This part closes a toy's rechargeable battery case for good; a child must not be able to open it.

Datum: z = 0 on the rim of the ABS tray below, x rearward from the tray's front face, mm.

- Rim: 1.05 wide. Outline: half width 10.0 from x = 0 to 23.5, then 11.7 to x = 26.2, then curving in to 8.4 at x = 35.5, where it ends square.
- The front wall has a gap, 5.8 wide in the middle, for a socket whose top is at z = −0.1.
- Inside, a circuit board's top is at z = −0.3, from x = 3.0 to 3.8. Behind it, from x = 5.3 to 30.3, the cell's top is at z = −0.75 and may swell up to the rim.
- The case slides under a roof at z = 1.15.
- The pack weighs about 9 g and falls 1 m with the craft.

Plan for 200,000 a year.

Permanent closing without screws or glue points to ultrasonic welding, and that wants the same plastic on both sides, so the lid is ABS too. It is a flat plate that follows the tray's outline, 0.95 mm thick, which leaves 0.2 mm under the roof.

A pointed ridge, 0.5 mm wide and 0.3 high, runs along the middle of the rim. It melts first and makes the joint. I interrupt it at the socket's gap, where there is no rim to weld to and hot plastic could reach the contacts.

The lid must not wander while it is welded. Three short spigots, 0.8 mm deep, drop inside the tray's ends with 0.1 mm of play: two at the front, one on each side of the socket, and one across the rear, which has 0.2 mm at each side. They end ahead of the circuit board and behind the cell, so the space above the cell stays free for swelling. All details are on the underside, and the top stays smooth for sliding.

The model, in CadQuery:

```python
"""Battery lid, in the craft's coordinates: the datum, on the tray's rim at its front face, is at x = -16.6, z = 12.35."""

import cadquery as cq

WALL = 1.0
CASE_WALL = 1.05
LID_WALL = 0.95
DRAFT = 0.6
SEAT_PLAY = 0.1
BAY_FRONT = -17.7
BAY_BACK = 6.6
PACK_TOP = 13.3
PACK_HALF = 10.0
PACK_FRONT = BAY_FRONT + WALL + SEAT_PLAY
HEAD_X, HEAD_SIDE = BAY_BACK + 0.3, ((9.6, 11.7), (14.2, 10.1), (18.9, 8.4))
PACK_RIM = PACK_TOP - LID_WALL
SPIGOT_H = 0.8
SPIGOT_HALF = 3.8
RIDGE_W, RIDGE_H = 0.5, 0.3  # energy director round the lid, drawn as moulded; the ultrasonic weld melts it into the tray's rim
PLUG_W = 5.6
PLUG_H = 4


def both_sides(half):
    """A closed outline from its corners on the +y side."""
    return [*half, *[(x, -y) for x, y in reversed(half)]]


def span(x0, x1, y0, y1, z):
    """A level rectangle."""
    return cq.Workplane("XY", origin=((x0 + x1) / 2, (y0 + y1) / 2, z)).rect(abs(x1 - x0), abs(y1 - y0))


def pack_plan(z, inset=0.0):
    """The case's outline: a plain box with a wider, tapering head."""
    (x0, y0), (x1, y1), (x2, y2) = HEAD_SIDE
    flank = [(x0 - 0.2 * inset, y0 - inset), (x1, y1 - 1.07 * inset), (x2 - inset, y2 - 0.74 * inset)]
    box = [(HEAD_X + inset, y0 - inset), (HEAD_X + inset, PACK_HALF - inset), (PACK_FRONT + inset, PACK_HALF - inset)]
    near, mid, far = [(x, -y) for x, y in flank]
    return (
        cq.Workplane("XY", origin=(0, 0, z))
        .polyline(both_sides([flank[0], *box]))
        .threePointArc(mid, far)
        .lineTo(*flank[2])
        .threePointArc(flank[1], flank[0])
        .close()
    )


def socket_notch():
    half = PLUG_W / 2 + SEAT_PLAY
    return span(PACK_FRONT - 1, PACK_FRONT + CASE_WALL + 1, -half, half, PACK_RIM).extrude(-PLUG_H - 2 * SEAT_PLAY, taper=DRAFT)


def ridge_loft(way):
    """The ridge's outer (-1) or inner (1) flank, as a solid."""
    middle = CASE_WALL / 2
    top = pack_plan(PACK_RIM, middle + way * RIDGE_W / 2).val()
    tip = pack_plan(PACK_RIM - RIDGE_H, middle + way * 0.03).val()
    return cq.Workplane(obj=cq.Solid.makeLoft([top, tip], True))


def make_battery_lid():
    play = CASE_WALL + SEAT_PLAY
    ridge = ridge_loft(-1).cut(ridge_loft(1)).cut(socket_notch())
    lid = pack_plan(PACK_RIM).extrude(LID_WALL).union(ridge)
    # spigots inside the tray's two ends locate it for welding
    for side in (1, -1):
        lid = lid.union(
            span(PACK_FRONT + play, PACK_FRONT + play + CASE_WALL, side * SPIGOT_HALF, side * (PACK_HALF - play), PACK_RIM)
            .extrude(-SPIGOT_H, taper=5)
        )
    end_x, end_y = HEAD_SIDE[-1]
    return lid.union(
        span(end_x - play - CASE_WALL, end_x - play, play - end_y - 0.2, end_y - play + 0.2, PACK_RIM)
        .extrude(-SPIGOT_H, taper=5)
    )


result = make_battery_lid()
```
